Keeps the winding off the iron in one slot of a 24 V motor stator.

- The slot is 62 mm long and lies between two teeth 60° apart. Measured from each tooth's centreline and the motor axis: flank 3.25 mm beside the line, back of the pole shoe 15.2 mm out, yoke flat 20.8 mm out.
- Slot corners have 0.5 mm radius; the one where the yoke flats meet has 2 mm. The mouth is 2.4 mm wide and must stay open for winding.
- The coil is 0.9 mm wire in five rows at 1 mm pitch, between shoe and yoke.
- At each end an insulator covers the stack, with a rebate 1.2 mm deep that follows the slot, 0.1 mm larger all round.
- Winding at about 120 °C; varnished afterwards.
- 12,000 a year.

Five rows need 5 mm of the 5.6 mm between shoe and yoke, so the insulation may take little more than a quarter millimetre a side. PET film of 0.25 mm leaves 5.1 mm. It is die cut flat and folded hot over a form.

One piece covers the yoke, both flanks and the backs of both shoes, so no seam faces the wire. Its edges end 2.6 mm apart, just clear of the 2.4 mm mouth. The tight folds have 0.55 mm outside radius against the slot's 0.5, so the film beds on the flats instead of jamming in the corners.

The liner is 64 mm long. It stands 1 mm out at each end, inside the insulator's rebate, and so covers the sharp edge of the last sheet.

The model, in FreeCAD:

```python
"""Slot liner. Covers yoke, flanks and the backs of both pole shoes, and stands out of the stack at each end."""

import math
import FreeCAD as App
import Part
from FreeCAD import Vector

BARE_STACK_L = 58
STACK_SEAT = 2
STACK_L = BARE_STACK_L + 2 * STACK_SEAT
SLOTS = 6
TOOTH_W = 6.5
SHOE_R = 15.2
YOKE_R = 20.8
YOKE_CORNER = 2
LINER_T = 0.25
LINER_BEND = 0.3
LINER_REACH = 7.3
CUFF = 1
LINER_L = STACK_L + 2 * CUFF
HALF_SLOT = 180 / SLOTS
UP = Vector(0, 0, 1)


def across_slot(point):
    """A point (along, beside) of the tooth at angle 0, seen from the middle of the slot that follows it."""
    turned = App.Rotation(UP, -HALF_SLOT).multVec(Vector(point[0], point[1], 0))
    return turned.x, turned.y


def both_sides(half):
    """Mirrors rows (x, y, ...) about the slot's middle, on which the last row lies."""
    return half + [(x, -y, *rest) for x, y, *rest in half[-2::-1]]


SLOT_FLANK = [across_slot((SHOE_R, TOOTH_W / 2)), across_slot((YOKE_R, TOOTH_W / 2)), (YOKE_R / math.cos(math.radians(HALF_SLOT)), 0)]
LINER_PATH = both_sides([(*across_slot((SHOE_R, LINER_REACH)), 0), (*SLOT_FLANK[0], LINER_BEND + LINER_T), (*SLOT_FLANK[1], LINER_BEND + LINER_T),
                         (*SLOT_FLANK[2], YOKE_CORNER)])


def liner_side(inset):
    """Edges along LINER_PATH with its corners rounded, moved by inset to the left, the inside of every bend."""
    points = [Vector(x, y, 0) for x, y, _ in LINER_PATH]
    radii = [row[2] for row in LINER_PATH[1:-1]]
    edges = []
    at = points[0] + UP.cross((points[1] - points[0]).normalize()) * inset
    for before, corner, after, radius in zip(points, points[1:], points[2:], radii):
        back = (before - corner).normalize()
        ahead = (after - corner).normalize()
        inward = (back + ahead).normalize()
        centre = corner + inward * (radius / math.sin(back.getAngle(ahead) / 2))
        r = radius - inset
        start = centre + UP.cross(back) * r
        end = centre - UP.cross(ahead) * r
        edges.append(Part.LineSegment(at, start).toShape())
        edges.append(Part.Arc(start, centre - inward * r, end).toShape())
        at = end
    last = points[-1] + UP.cross((points[-1] - points[-2]).normalize()) * inset
    edges.append(Part.LineSegment(at, last).toShape())
    return edges


outer = liner_side(0)
inner = liner_side(LINER_T)
first_end = Part.makeLine(inner[0].Vertexes[0].Point, outer[0].Vertexes[0].Point)
last_end = Part.makeLine(outer[-1].Vertexes[-1].Point, inner[-1].Vertexes[-1].Point)
profile = Part.Face(Part.Wire(outer + [last_end] + inner[::-1] + [first_end]))
liner = profile.extrude(Vector(0, 0, LINER_L))

result = liner
Part.show(result)
```
